- First gear after the motor in a toy car. It turns the drive upright and splits it between wheels and lifting gear.
- Heights are from its lower end; all gears have module 0.5.
- Shaft: 2 mm steel, upright, knurled from 0.5 to 5 mm.
- Input: a nine-tooth pinion with its axis level at height 9.7, tips 5.8 mm and root 3.65 mm across, 8.5 to 12.5 mm from the shaft. Ratio 9:40.
- Output: a 42-tooth spur gear, 2.7 mm wide, from height 0, centres 15 mm apart. Ratio 18:42.
- Bearing walls: a pad 0.25 mm below it, and one at height 15.1.
- Gearbox's side walls: 11.7 mm from the shaft.
- A worm higher on the same shaft pushes along it with up to 3.5 N.
- 1,530 rpm; 10 mN m at stall.
- One per car, 200,000 a year.

Two gears on one short shaft could slip against each other, so I mould them as one piece in acetal: an 18-tooth pinion below, and a disc with 40 crown teeth above it.

The crown's face lies at height 6.6, which leaves 0.2 mm under the input pinion's tips. Its teeth are 1.4 mm long and rise 1.05 mm, which leaves 0.225 mm to that pinion's root.

That small gap is why the piece has a tall hub. If the worm pushed the crown up, it would jam in the pinion. The hub ends 0.1 mm under the upper wall, to stop it first. That leaves 0.125 mm between the teeth and the pinion's root, and 0.1 mm under its tips. With inner ends 1.15 mm high, the teeth would have only 0.025 mm at the root, less than the mouldings vary, so some could still jam. The lower teeth mesh a little less deeply: 0.6 mm instead of 0.7 mm when the piece lies on its lower pad.

Only the lower 5.6 mm of the bore grips the shaft, at 1.95 mm. Above that it opens to 2.1 mm, so the hub isn't pressed on over its whole length.

The disc is 22.5 mm across, a little wider than the teeth, so the gate can sit on its plain rim. The gearbox's side walls are 0.45 mm away, so the gate's stub must stay under 0.3 mm.

The model, in build123d:

```python
"""Crown gear. Crown, pinion and thrust hub; z = 0 is the pinion's lower face."""

import math
from build123d import *

CUT = Mode.SUBTRACT
Z = Vector(0, 0, 1)
THIN = 1.3
DRAFT, SLIGHT = 1, 0.6  # degrees, on walls and on ribs and core pins
GEAR_PRESS = 1.95
PIN_RUN = 2.2
MODULE, PRESSURE, BACKLASH = 0.5, math.radians(20), 0.14
CROWN_T = 40
CROWN_PINION_T = 18
AXLE_T = 20
CROWN_TOOTH = {CROWN_T: ((-0.3, 1.05, 0.36, 1.05), (1.1, 1.5, 0.3, 1.05)), AXLE_T: ((-0.2, 1, 0.35, 1.15), (0.95, 1.55, 0.3, 1.05))}  # at each end: from the pitch circle, foot, tip, height
CROWN_DROP = 3.1  # from the pinion's axis to the foot of the crown's teeth
MOTOR_Z = 34
GEAR_Z = 24.3
BEARING_Z = (39.4, 41.4)


def front(x):
    """Sketch plane square to x: (y, z); it grows toward +x."""
    return Plane.YZ.offset(x)


def polar(centre, radius, angle):
    return centre[0] + radius * math.cos(math.radians(angle)), centre[1] + radius * math.sin(math.radians(angle))


def contour(plane, points):
    """A closed wire of lines, with an arc at each corner that has a radius."""
    bends = []
    for a, p, b in zip(points[-1:] + points[:-1], points, points[1:] + points[:1]):
        at, r = Vector(p[:2]), p[2] if len(p) > 2 else 0
        u, v = (Vector(a[:2]) - at).normalized(), (Vector(b[:2]) - at).normalized()
        half = math.radians(u.get_angle(v)) / 2
        bends.append([at + u * (r / math.tan(half)), at + (u + v).normalized() * (r / math.sin(half) - r), at + v * (r / math.tan(half))] if r else [at])
    edges = []
    for here, after in zip(bends, bends[1:] + bends[:1]):
        edges += [Edge.make_three_point_arc(*here)] if len(here) > 1 else []
        edges += [Edge.make_line(here[-1], after[0])] if (here[-1] - after[0]).length > 1e-5 else []
    return plane * Wire(edges)


def rod(at, way, d, length, draft=0):
    """A round bar from a point along a direction; it narrows by the draft as it goes."""
    plane = Plane(at, z_dir=way)
    return Solid.make_cone(d / 2, d / 2 - length * math.tan(math.radians(draft)), length, plane) if draft else Solid.make_cylinder(d / 2, length, plane)


def boss(at, way, d, length, draft=DRAFT):
    add(rod(at, way, d, length, draft))


def bore(at, way, d, depth, draft=0):
    add(rod(at, way, d, depth, draft), mode=CUT)


def teeth(count, shift=0.0, thinned=BACKLASH / 2, deeper=0.0):
    """An involute gear's face, with one tooth on +x."""
    pitch = MODULE * count / 2
    base, root = pitch * math.cos(PRESSURE), pitch - MODULE * (1.25 - shift) - deeper
    tip = pitch + MODULE * (1 + min(shift, 0.3))
    involute = lambda r: math.tan(a := math.acos(min(base / r, 1))) - a
    half = lambda r: math.degrees((MODULE * (math.pi / 2 + 2 * shift * math.tan(PRESSURE)) - thinned) / (2 * pitch) + involute(pitch) - involute(r))
    low, edges = max(base, root), []
    for k in range(count):
        point = lambda r, s, step=0: polar((0, 0), r, 360 * (k + step) / count + s * half(r))
        edges += [Edge.make_three_point_arc(point(low, s), point((low + tip) / 2, s), point(tip, s)) for s in (-1, 1)]
        edges += [Edge.make_line(point(tip, -1), point(tip, 1)), Edge.make_line(point(root, 1), point(root, -1, 1))]
        edges += [Edge.make_line(point(root, s), point(low, s)) for s in (-1, 1) if low > root]
    return Face(Wire(edges))


def crown_teeth(count, z):
    """A crown gear's teeth for the 9-tooth pinion, standing on the plane z, with one tooth on +x."""
    pitch = MODULE * count / 2
    ends = [contour(front(pitch + out), [(-foot / 2, z - 0.1), (foot / 2, z - 0.1), (tip / 2, z + high), (-tip / 2, z + high)]) for out, foot, tip, high in CROWN_TOOTH[count]]
    tooth = Solid.make_loft(ends, ruled=True)
    return [tooth.rotate(Axis.Z, 360 * k / count) for k in range(count)]


CROWN_Z = MOTOR_Z - CROWN_DROP


def press_bore(length, d=GEAR_PRESS):
    """A gear's bore for a knurled shaft or the motor's plain one, with a lead-in at z = 0."""
    bore((0, 0, -1), Z, d, length + 2)
    bore((0, 0, 0), Z, d + 0.4, 0.3, 35)


foot, pitch = CROWN_Z - GEAR_Z, MODULE * CROWN_T / 2
with BuildPart() as gear:
    extrude(teeth(CROWN_PINION_T), foot - THIN, Z)
    boss((0, 0, foot - THIN), Z, 2 * pitch + 2.5, THIN, 0)
    add(crown_teeth(CROWN_T, foot))
    boss((0, 0, foot), Z, 4.6, BEARING_Z[0] - 0.1 - CROWN_Z)  # keeps the crown from rising into the pinion
    press_bore(foot)
    bore((0, 0, foot - 1), Z, PIN_RUN - 0.1, 12, -SLIGHT)

result = gear.part
```
